The foot of a sliding glass panel is a metal profile, 17 mm wide and 58 mm high, open at both ends; this part closes an end and is what the hand meets there. From the profile's lower edge, on its centreline, a countersunk 4.2 mm tapping screw with an 8.4 mm head enters at 32.7 mm, and a screwdriver must reach a levelling screw at 15.5 mm through a 9 mm opening that is plugged afterwards. The profile's side walls are 14.4 mm apart inside, up to 34 mm. A rail 4.4 mm wide runs 2 mm below the edge, and levelling can lower this end by 3 mm. Behind the cover 2 mm is free between 9.5 and 21.5 mm up. The next panel passes 19 mm away, centre to centre. Outdoors; 40,000 a year.

One screw holds the cover, so something else must stop it from turning. Two pads on its back, 10 mm long and 1.5 mm deep, stand between the side walls with about 0.35 mm of play, inside the free 2 mm.

The plate matches the profile at 17 x 58 mm and is 2.5 mm thick, with rounded corners and a chamfered front edge for the hand. With this end set lowest and the other highest, the rail comes 1 mm above the cover's foot, so an arch of 5 mm radius is cut there. The 9 mm opening is round and plain, ready for a plug. The countersink is 9.4 mm wide, so that the screw's head can sink flush: its 90° cone would measure 9.4 mm at the top and is only trimmed to 8.4 mm, so in an 8.4 mm countersink it would stand up to (9.4 - 8.4) / 2 = 0.5 mm proud. Round a 4.6 mm hole the countersink is (9.4 - 4.6) / 2 = 2.4 mm deep and leaves 0.1 mm at the plate's back, where the profile's end supports it. There the head's cone is still 9.4 - 2 x 2.5 = 4.4 mm wide and would land on the rim of the profile's 3.5 mm screw port before it clamps the cover, so the profile's designer is asked to countersink the port's ends to 5 mm.

ASA keeps its colour in the sun. The cover is injection moulded, parted at its back, with 1° of draft on the pads.

CAD program (CadQuery, mm):

```python
"""End cover. Lies on its back, with y up the profile."""

import cadquery as cq

PROFILE_W = 17
PROFILE_H = 58
SKIRT_T = 1.3
PORT_Z = 32.7
COVER_T, ARCH_R, ACCESS_D, ACCESS_Z, PAD_L, PAD_H = 2.5, 5, 9, 15.5, 10, 1.5
COVER_SCREW_D = 4.2
COVER_SINK = 9.4  # the full cone of the screw's head, which is trimmed to 8.4
FOLLOWER_W = 13.7

cover = (
    cq.Workplane("XY")
    .box(PROFILE_W, PROFILE_H, COVER_T, centered=(True, False, False))
    .edges("|Z")
    .fillet(0.8)
    .faces(">Z")
    .chamfer(0.5)
    .faces(">Z")
    .workplane(origin=(0, 0, 0))
    .pushPoints([(0, 0)])
    .hole(2 * ARCH_R)
    .pushPoints([(0, ACCESS_Z)])
    .hole(ACCESS_D)
    .pushPoints([(0, PORT_Z)])
    .cskHole(COVER_SCREW_D + 0.4, COVER_SINK, 90)
)

# two pads between the skirts keep it from turning
pads = (
    cq.Workplane("XY", origin=(0, ACCESS_Z, 0))
    .sketch()
    .rarray(FOLLOWER_W - SKIRT_T, 1, 2, 1)
    .rect(SKIRT_T, PAD_L)
    .reset()
    .vertices()
    .fillet(0.4)
    .finalize()
    .extrude(-PAD_H, taper=1)
)

result = cover.union(pads)
```
